We need the body of a spring-applied brake's magnet. Zero is the back face of an aluminium shield; the yoke stands 17 mm out from it, and its poles pull a 50 mm steel armature across a gap of 0.15 mm, or 0.3 mm when worn.

The shield has a 17 H8 bore for centring. At radius 21.5 it has three M3 threads, at 75, 195 and 315°. On the same radius go three 3 mm guide pins at 115, 235 and 355°, and three springs at 35, 155 and 275°, each 5.5 mm across, 9.15 mm long as fitted and pushing 21 N. The coil's bobbin is 32.8 mm outside, 21.4 mm in the bore and 13.2 mm high. Two 1 mm leads leave it at 55°. A 7 mm shaft turns in the middle, and a cover of 52.3 mm bore slips over the outside.

The armature must drop at once when the current stops. Yearly need: 20,000.

Groove, pockets and holes all run parallel to the axis, so the cup can be pressed from soft magnetic iron powder and sintered nearly finished. Only the pin holes are reamed and the poles ground.

The body is 52 mm across with a 9 mm bore. A groove from 21 to 34 mm, 14 mm deep, takes the bobbin and leaves a 3 mm back. Flux from the inner pole (283 mm²) turns outward there through π × 21 × 3 = 198 mm², still enough for this small magnet. A 3.6 mm slot lets the leads out.

The outer pole is 9 mm wide, so the 6 mm pockets for springs and screw heads keep 1.5 mm of iron on each side. They are 9 mm deep to suit the springs. The pin holes are 2.98 mm, a press fit. The centring pilot is 16.85 mm across and 2 mm high.

The inner pole is ground 0.05 mm lower. That small gap stops leftover magnetism from holding the armature.

The model, in CadQuery:

```python
"""Brake yoke. Its back is z = 0, and the pole faces look down."""

from math import cos, radians, sin
import cadquery as cq

M3_CLEAR = 3.4
SHIELD_BORE = 17
YOKE_D, YOKE_HIGH, YOKE_BORE, YOKE_PILOT_HIGH, YOKE_PILOT_PLAY = 52, 17, 9, 2, 0.15
POLE_D, GROOVE_D, GROOVE_DEEP, LEAD_SLOT, LEAD_SLOT_ANGLE = 21, 34, 14, 3.6, 55
BRAKE_R = 21.5
POCKET_D = 6
POCKET_DEEP = 9
YOKE_SCREW_ANGLES, PIN_ANGLES, SPRING_ANGLES = (75, 195, 315), (115, 235, 355), (35, 155, 275)
PIN_D = 3
PIN_PRESS = 0.02
POLE_STEP = 0.05  # the inner pole stands back, so that remanence holds the lifted armature with 6 N against springs of 65 N


def polar(radius, angle):
    return (radius * cos(radians(angle)), radius * sin(radians(angle)))


def around(radius, angles):
    return [polar(radius, a) for a in angles]


def annulus(outer, inner, high, z=0):
    return cq.Workplane("XY", origin=(0, 0, z)).circle(outer / 2).circle(inner / 2).extrude(high)


def yoke_groove():
    """The coil's groove, with the slot for its leads."""
    slot = (
        cq.Workplane("XY", origin=(0, 0, -YOKE_HIGH))
        .transformed(rotate=(0, 0, LEAD_SLOT_ANGLE))
        .center(BRAKE_R, 0)
        .rect(YOKE_D - GROOVE_D + 2, LEAD_SLOT)
        .extrude(GROOVE_DEEP)
    )
    return annulus(GROOVE_D, POLE_D, GROOVE_DEEP, -YOKE_HIGH).union(slot)


pockets = (
    cq.Workplane("XY", origin=(0, 0, -YOKE_HIGH))
    .pushPoints(around(BRAKE_R, SPRING_ANGLES + YOKE_SCREW_ANGLES))
    .circle(POCKET_D / 2)
    .extrude(POCKET_DEEP)
)

yoke = (
    annulus(YOKE_D, YOKE_BORE, -YOKE_HIGH)
    .union(annulus(SHIELD_BORE - YOKE_PILOT_PLAY, YOKE_BORE, YOKE_PILOT_HIGH))
    .cut(yoke_groove())
    .cut(annulus(POLE_D + 1, YOKE_BORE - 1, POLE_STEP, -YOKE_HIGH))
    .cut(pockets)
    .pushPoints(around(BRAKE_R, YOKE_SCREW_ANGLES))
    .hole(M3_CLEAR)
    .pushPoints(around(BRAKE_R, PIN_ANGLES))
    .hole(PIN_D - PIN_PRESS)
)

result = yoke
```
